Design the piece that closes a servo motor's main housing and carries rear bearing, brake, resolver and connectors. Datum: joint face, z rearward, y up; angles anticlockwise from the top, seen from the rear.

- Main housing: bore 76.3 H7; M4 threads at (±38, ±21.2); 2.5 dowel at (39.4, 14.5), 7.5 proud.
- Bearing 6202 (35 x 11) from z 20.5, floating; washers and shim, 3 high, behind.
- Brake, 62 across, ends at z 23.5: pilot bore 42; M4 at radius 26.5, 75/180/285°; 4 mm dowel at 215°; flat for plug and leads 27.5 from the axis, at 30°; socket 5.7 x 4.2 at radius 26.7, 33°, reaching z 34.5.
- Resolver 36.8 x 16 from z 37.5; three M3 clamps at radius 22.3.
- Stator plug at z -4: M2.5 at (-1.5, 35.3), (-29.8, 19).
- Two connectors, 25.6 square, at x ±16, z 13.5, y 42: M2.5 at 19.8 pitch; leads run to plug, brake and resolver.
- Cover at z 34.5: four M3 at radius 37.3.
- Earth screw M3.

Bearing load 107 N. IP65. 10,000 yearly.

So many bosses and pockets at 10,000 a year suit a pressure die casting in A380, with only seats, faces, grooves and holes machined.

The 76.27 mm spigot and the 35.02 mm bearing seat are both reached from the front, so they can be turned in one clamping, and the bearing follows the stator's axis. A groove in the seat takes an O-ring, which keeps the floating ring from creeping. Another, 1.15 mm deep, seals the joint and squeezes 1.5 mm cord by 23%.

The connectors span 2 x (16 + 12.8) = 57.6 mm, so the top rib widens to a 59 mm pad. The side ribs narrow to 34 mm, which leaves four pockets for the M4 heads on 4 mm ears.

Posts round the bearing boss carry the brake. Two curved windows in the wall beside them let leads through to the rear, and one also takes the brake's socket. There, a 43 mm boss with three lobes holds the resolver and its clamp screws, and a 67 mm ring centres the cover.

The model, in CadQuery:

```python
"""Rear housing.

The origin is the joint face. Stations (_AT, _END) are measured from the motor's mounting face, 146.5 ahead of it; rear() converts them.
"""

import math
import cadquery as cq

FRAME = 84
EDGE = 0.5  # usual chamfer
TUBE_R = 41.2
RIB_W = 49.4
RIB_DRAFT = 3
RIB_R, ROOT_R = 1.5, 1
REAR_AT = 146.5
REAR_END = 181
CORE_DRAFT = 2
LEAD_ROOM_D = 76.3
SOCKET_ANGLE = 30
SOCKET_R = 31.3
PLUG_EAR_X = 16.3
PLUG_RIB_D = 5.4
REAR_BEARING = (15, 35, 11, 21.4)  # 6202
REAR_BEARING_AT = 167
REAR_BEARING_END = REAR_BEARING_AT + REAR_BEARING[2]
BRAKE_END = 170
BRAKE_PILOT_D = 42
BRAKE_PILOT_STEP = 1.2
BRAKE_SCREW_R = 26.5
BRAKE_SCREW_ANGLES = (75, 180, 285)
BRAKE_DOWEL_ANGLE = 215
BRAKE_DOWEL_D = 4
SPIGOT_PLAY, SPIGOT_L, SPIGOT_EDGE = 0.03, 4, 0.3
SPIGOT_D = LEAD_ROOM_D - SPIGOT_PLAY
PILOT_PLAY = 0.1  # at the brake's pilot
BAY_X, BAY_Y, BAY_W, BAY_H, BAY_R = 16, 30.4, 11, 16, 2.5  # cored behind the edges of pad and bottom rib
GROOVE_W = 2
JOINT_GROOVE_DEPTH = 1.15
GROOVE_LAND = 0.8
GROOVE_BEND = 3
SEAT_GROOVE_D, SEAT_GROOVE_AT = 37.55, 171.5  # the ring keeps the floating bearing from creeping
PAD_W, PAD_R, NARROW_RIB_W = 59, 2, 34
EAR_T, POCKET_L, POCKET_X = 4, 17, 34
SCREW_X, SCREW_Y = 38, 21.2  # housing screws M4, their heads 0.5 clear of the pockets' cast walls
DOWEL_D = 2.5
DOWEL_XY = (39.4, 14.5)
DOWEL_WAY_L = 8
DOWEL_PLAY = 0.2
BRAKE_ROOM_D, WALL_AT = 71.4, 176.5
POST_D = 8
REAR_SEAT_D = 35.02
SHIM_T = 0.5
WALL_BORE = 30
WAVES, WAVE_T, WAVE_H = 3, 0.4, 1.7  # nested, they press with 180 N, more than the shaft's rated thrust of 170 N
SHIM_AT = REAR_BEARING_END + WAVE_H + (WAVES - 1) * WAVE_T
WINDOW_R, WINDOW_W, WINDOW_ANGLE, WINDOW_SPAN = 26.7, 7, 30, 22
RESOLVER_L = 16
RESOLVER_AT = 184
RESOLVER_END = RESOLVER_AT + RESOLVER_L
RESOLVER_SEAT_D, RESOLVER_BOSS_D = 36.84, 43
CLAMP_ANGLES = (0, 120, 240)
CLAMP_SCREW_R = 22.3
LOBE_W, LOBE_REACH, HEEL_FROM, HEEL_H = 7, 28.8, 25.5, 0.3  # each lobe ends in a heel as high as the resolver
EARTH_R = 26.2
EARTH_ANGLE = 97
EARTH_BOSS_D = 6.5
EARTH_AT = 187
COVER_PILOT_D, COVER_PILOT_BORE, COVER_PILOT_H = 67, 61.6, 2.5  # this ring centres the cover
COVER_SCREW_R = 37.3
CONNECTOR_X, CONNECTOR_AT, LEAD_HOLE = 16, 160, 17
BASE_PITCH = 19.8
TAP_DRILL = {2.5: 2.05, 3: 2.5, 4: 3.3, 6: 5}
CLEARANCE = {2.5: 2.9, 3: 3.4, 4: 4.5}
COVER_TAP = (6, 7)
CLAMP_TAP = (7.7, 8.7)
BASE_TAP = (4.6, 5.4)
PLUG_TAP = (6.8, 7.6)


def sin(angle):
    return math.sin(math.radians(angle))


def cos(angle):
    return math.cos(math.radians(angle))


def tan(angle):
    return math.tan(math.radians(angle))


def polar(radius, angle):
    """A place in a piece on the shaft's axis."""
    return (-radius * sin(angle), radius * cos(angle))


def in_row(x, y=0.0):
    """A place in the row of the stator's socket, in a piece on the shaft's axis."""
    out = SOCKET_R + y
    return (x * cos(SOCKET_ANGLE) - out * sin(SOCKET_ANGLE), x * sin(SOCKET_ANGLE) + out * cos(SOCKET_ANGLE))


def corners(x, y):
    return [(x, y), (-x, y), (-x, -y), (x, -y)]


def level(z):
    """A workplane across the shaft's axis."""
    return cq.Workplane("XY", origin=(0, 0, z))


def off_axis(edge):
    """How far an edge's middle is from the shaft's axis."""
    return math.hypot(edge.Center().x, edge.Center().y)


def revolved(points):
    """Half a section of (radius, z) points, revolved about z."""
    return cq.Workplane("XZ").polyline(points).close().revolve(360, (0, 0, 0), (0, 1, 0))


def tapped_hole(size, depths):
    """A blind hole down from z = 0: the thread at its major diameter, then the tap drill and its point."""
    thread, drilled = depths
    core = TAP_DRILL[size] / 2
    return revolved([(0, 0), (size / 2, 0), (size / 2, -thread), (core, -thread), (core, -drilled), (0, -drilled - core * tan(20))])


def body(height, radius, side, top, bottom, z=0):
    """A length of the body: a tube with flat ribs of these widths at its sides, top and bottom."""
    half, flare = FRAME / 2, FRAME / 2 * tan(RIB_DRAFT)
    shape = level(z).circle(radius).extrude(height)
    for turn, width in ((0, side), (90, top), (180, side), (270, bottom)):
        rib = (
            level(z)
            .polyline([(0, -width / 2 - flare), (half, -width / 2), (half, width / 2), (0, width / 2 + flare)])
            .close()
            .extrude(height)
        )
        shape = shape.union(rib.rotate((0, 0, 0), (0, 0, 1), turn))
    shape = shape.edges("|Z").filter(lambda e: off_axis(e) > radius + 0.1).fillet(RIB_R)
    return shape.edges("|Z").filter(lambda e: abs(off_axis(e) - radius) < 1e-4).fillet(ROOT_R)


def rear(station):
    """A station in the rear housing, whose origin is its joint face."""
    return station - REAR_AT


def screw_pocket(sx, sy):
    """Room to drop a housing screw in behind its ear."""
    floor = NARROW_RIB_W / 2
    pocket = (
        level(EAR_T)
        .polyline([(sx * x, sy * y) for x, y in ((POCKET_X, floor + (FRAME / 2 - POCKET_X) * tan(RIB_DRAFT)), (FRAME / 2, floor), (FRAME / 2, PAD_W / 2), (POCKET_X, PAD_W / 2))])
        .close()
        .extrude(POCKET_L + 2)
        .edges("|Z")
        .edges(cq.selectors.NearestToPointSelector((0, 0, 0)))
        .fillet(RIB_R)
    )
    roof = (
        cq.Workplane("XZ")
        .polyline([(sx * x, z) for x, z in ((POCKET_X, EAR_T + POCKET_L), (FRAME / 2, EAR_T + POCKET_L + 1), (FRAME / 2, 30), (POCKET_X, 30))])
        .close()
        .extrude(FRAME / 2, both=True)
    )
    return pocket.cut(roof)


def pad_corner(side):
    """What rounds the pad's front corner, where it stands out beside the main housing's rib."""
    edge, round_r = PAD_W / 2, PAD_R + 0.05
    middle = edge - PAD_R
    profile = (
        cq.Workplane("XZ", origin=(0, FRAME / 2, 0))
        .moveTo(side * middle, -PAD_R)
        .lineTo(side * (edge + PAD_R), -PAD_R)
        .lineTo(side * (edge + PAD_R), PAD_R)
        .lineTo(side * (middle + round_r), PAD_R)
        .threePointArc((side * (middle + round_r * cos(45)), PAD_R - round_r * sin(45)), (side * middle, PAD_R - round_r))
        .close()
        .val()
    )
    along = cq.Vector(side * sin(RIB_DRAFT), -cos(RIB_DRAFT), 0) * (FRAME / 4)
    corner = cq.Solid.extrudeLinear(cq.Face.makeFromWires(profile), along)
    return cq.Workplane(obj=corner).cut(cq.Workplane("XY").circle(TUBE_R).extrude(2 * PAD_R, both=True))


def window(angle, height, z=0.0):
    """A curved slot with round ends, widening upwards."""
    low = WINDOW_W / 2
    high = low + height * tan(2 * CORE_DRAFT)
    slot = (
        cq.Workplane("XZ", origin=(0, 0, z))
        .polyline([(WINDOW_R - low, 0), (WINDOW_R + low, 0), (WINDOW_R + high, height), (WINDOW_R - high, height)])
        .close()
        .revolve(WINDOW_SPAN, (0, 0, 0), (0, 1, 0))
    )
    end = (
        cq.Workplane("XZ", origin=(WINDOW_R, 0, z))
        .polyline([(0, 0), (low, 0), (high, height), (0, height)])
        .close()
        .revolve(180, (0, 0, 0), (0, 1, 0))
    )
    slot = slot.union(end.mirror("XZ")).union(end.rotate((0, 0, 0), (0, 0, 1), WINDOW_SPAN))
    return slot.rotate((0, 0, 0), (0, 0, 1), 90 + angle - WINDOW_SPAN / 2)


def rear_housing_blank():
    """The rear housing with all that is cast, and none of its bores and holes."""
    wall, back = rear(WALL_AT), rear(REAR_END)
    blank = body(EAR_T, TUBE_R, RIB_W, PAD_W, RIB_W)
    blank = blank.union(body(back - EAR_T, TUBE_R, NARROW_RIB_W, PAD_W, RIB_W, EAR_T))
    for sx, sy in corners(1, 1):
        blank = blank.cut(screw_pocket(sx, sy))
    for side in (-1, 1):
        blank = blank.cut(pad_corner(side))
    blank = blank.union(level(-SPIGOT_L).circle(SPIGOT_D / 2).extrude(SPIGOT_L))
    blank = blank.cut(brake_room())
    # Resolver boss with its clamp lobes and the earth boss
    high = RESOLVER_END - REAR_END
    boss = (
        cq.Sketch()
        .circle(RESOLVER_BOSS_D / 2)
        .push([cq.Location(cq.Vector(LOBE_REACH / 2 * cos(a), LOBE_REACH / 2 * sin(a), 0), cq.Vector(0, 0, 1), a) for a in CLAMP_ANGLES])
        .rect(LOBE_REACH, LOBE_W)
        .reset()
        .clean()
        .vertices()
        .fillet(1.5)
        .reset()
    )
    # The clamps' angles count from +y
    boss_top = cq.Plane(origin=(0, 0, back + high), xDir=(0, 1, 0), normal=(0, 0, 1))
    blank = blank.union(cq.Workplane(boss_top).placeSketch(boss).extrude(-high, taper=-CORE_DRAFT))
    blank = blank.union(
        level(rear(EARTH_AT))
        .pushPoints([polar(EARTH_R - EARTH_BOSS_D / 2, EARTH_ANGLE)])
        .slot2D(2 * EARTH_BOSS_D, EARTH_BOSS_D, EARTH_ANGLE + 90)
        .extrude(REAR_END - EARTH_AT, taper=-CORE_DRAFT)
    )
    inner = COVER_PILOT_BORE / 2
    blank = blank.union(revolved([(inner, back), (COVER_PILOT_D / 2, back), (COVER_PILOT_D / 2, back + COVER_PILOT_H), (inner + 0.2, back + COVER_PILOT_H)]))
    for angle in (WINDOW_ANGLE, -WINDOW_ANGLE):
        blank = blank.cut(window(angle, back - wall, wall))  # ways for the leads
    return blank


def brake_room():
    """The cored room round the bearing boss, the posts that carry the brake and the two ribs that carry the stator's plug."""
    wall, seat, nose, lean = rear(WALL_AT), rear(BRAKE_END), rear(REAR_BEARING_AT) - EDGE, tan(CORE_DRAFT)
    pilot = (BRAKE_PILOT_D - PILOT_PLAY) / 2
    room = revolved([(0, -SPIGOT_L), (BRAKE_ROOM_D / 2, -SPIGOT_L), (BRAKE_ROOM_D / 2 - (wall + SPIGOT_L) * lean, wall), (pilot + BRAKE_PILOT_STEP + (wall - seat) * lean, wall),
                     (pilot + BRAKE_PILOT_STEP, seat), (pilot, seat), (pilot, nose + EDGE), (pilot - EDGE, nose), (0, nose)])
    room = room.edges("%CIRCLE").edges(">Z").fillet(1)
    bay = cq.Sketch().rect(BAY_W, BAY_H).vertices().fillet(BAY_R).reset()
    room = room.union(
        level(-SPIGOT_L)
        .pushPoints(corners(BAY_X, BAY_Y))
        .placeSketch(bay)
        .extrude(wall + SPIGOT_L, taper=CORE_DRAFT / 2)
    )
    for angle in (*BRAKE_SCREW_ANGLES, BRAKE_DOWEL_ANGLE):
        room = room.cut(
            level(seat)
            .pushPoints([polar(BRAKE_SCREW_R - POST_D / 2, angle)])
            .slot2D(2 * POST_D, POST_D, angle + 90)
            .extrude(wall - seat, taper=-CORE_DRAFT)
        )
    return room.cut(
        level(-SPIGOT_L)
        .pushPoints(plug_screws())
        .circle(PLUG_RIB_D / 2)
        .extrude(wall + SPIGOT_L, taper=-CORE_DRAFT / 2)
    )


def plug_screws():
    return [in_row(side * PLUG_EAR_X) for side in (-1, 1)]


def joint_loop(grow=0.0):
    """What the O-ring of the housings' joint runs round: the spigot and the four bays, as deep as the groove."""
    round_r, aside = (SPIGOT_D + GROOVE_W) / 2 + grow, GROOVE_LAND + GROOVE_W / 2 + grow
    loop = (
        cq.Workplane("XY")
        .rect(2 * (BAY_X + aside) + BAY_W, 2 * (BAY_Y + aside) + BAY_H)
        .extrude(JOINT_GROOVE_DEPTH)
        .edges("|Z")
        .fillet(BAY_R + aside)
        .union(cq.Workplane("XY").circle(round_r).extrude(JOINT_GROOVE_DEPTH))
    )
    return (
        loop.edges("|Z")
        .filter(lambda e: abs(off_axis(e) - round_r) < 1e-4 and abs(e.Center().y) > 1)
        .fillet(GROOVE_BEND - grow)
    )


def rear_bore_profile():
    """Bearing seat, wave washer's shoulder, resolver seat and the relief under its clamps, from the front."""
    nose, seat, shoulder = rear(REAR_BEARING_AT) - EDGE, REAR_SEAT_D / 2, rear(SHIM_AT) + SHIM_T
    resolver, end = RESOLVER_SEAT_D / 2, rear(RESOLVER_END) - HEEL_H
    return [(seat + EDGE, nose), (seat, nose + EDGE), (seat, shoulder), (WALL_BORE / 2, shoulder), (WALL_BORE / 2, rear(RESOLVER_AT)),
            (resolver, rear(RESOLVER_AT)), (resolver, end - EDGE), (resolver + EDGE, end), (HEEL_FROM - HEEL_H, end), (HEEL_FROM, end + HEEL_H)]


def base_screws(x):
    """The four screws of the connector at x, as (x, station in the rear housing)."""
    return [(x + dx, rear(CONNECTOR_AT) + dz) for dx, dz in corners(BASE_PITCH / 2, BASE_PITCH / 2)]


back, spigot, pilot_top = rear(REAR_END), SPIGOT_D / 2, rear(REAR_END) + COVER_PILOT_H
housing = rear_housing_blank()
bore = rear_bore_profile()
housing = housing.cut(revolved([(0, bore[0][1]), *bore, (0, bore[-1][1])]))
housing = housing.cut(revolved([(spigot - SPIGOT_EDGE, -SPIGOT_L), (spigot, -SPIGOT_L), (spigot, SPIGOT_EDGE - SPIGOT_L)]))
housing = housing.cut(revolved([(COVER_PILOT_D / 2 - 0.3, pilot_top), (COVER_PILOT_D / 2, pilot_top - 0.3), (COVER_PILOT_D / 2, pilot_top)]))
housing = housing.cut(level(rear(SEAT_GROOVE_AT)).circle(SEAT_GROOVE_D / 2).extrude(GROOVE_W))
housing = housing.cut(joint_loop(GROOVE_W / 2).cut(joint_loop(-GROOVE_W / 2)))
plug_hole = tapped_hole(2.5, PLUG_TAP).rotate((0, 0, 0), (1, 0, 0), 180)
for x, y in plug_screws():
    housing = housing.cut(plug_hole.translate((x, y, -SPIGOT_L)))
housing = housing.cut(level(0).pushPoints(corners(SCREW_X, SCREW_Y)).circle(CLEARANCE[4] / 2).extrude(EAR_T))
housing = housing.cut(level(0).pushPoints([DOWEL_XY]).circle((DOWEL_D + DOWEL_PLAY) / 2).extrude(DOWEL_WAY_L))
housing = housing.cut(
    level(back)
    .pushPoints([polar(BRAKE_SCREW_R, BRAKE_DOWEL_ANGLE)])
    .circle((BRAKE_DOWEL_D + DOWEL_PLAY) / 2)
    .extrude(BRAKE_END - REAR_END)
)
housing = housing.cut(
    level(back)
    .pushPoints([polar(BRAKE_SCREW_R, a) for a in BRAKE_SCREW_ANGLES])
    .circle(CLEARANCE[4] / 2)
    .extrude(BRAKE_END - REAR_END)
)
for a in range(0, 360, 90):
    housing = housing.cut(tapped_hole(3, COVER_TAP).translate((*polar(COVER_SCREW_R, a), back)))
for a in CLAMP_ANGLES:
    housing = housing.cut(tapped_hole(3, CLAMP_TAP).translate((*polar(CLAMP_SCREW_R, a), rear(RESOLVER_END) - HEEL_H)))
housing = housing.cut(tapped_hole(3, COVER_TAP).translate((*polar(EARTH_R, EARTH_ANGLE), rear(EARTH_AT))))
housing = (
    housing.copyWorkplane(cq.Workplane("ZX", origin=(0, FRAME / 2, rear(CONNECTOR_AT))))
    .pushPoints([(0, -CONNECTOR_X), (0, CONNECTOR_X)])
    .cskHole(LEAD_HOLE, LEAD_HOLE + 2 * EDGE, 90, 18)
)
base_hole = tapped_hole(2.5, BASE_TAP).rotate((0, 0, 0), (1, 0, 0), -90)
for x in (-CONNECTOR_X, CONNECTOR_X):
    for sx, sz in base_screws(x):
        housing = housing.cut(base_hole.translate((sx, FRAME / 2, sz)))

result = housing
```
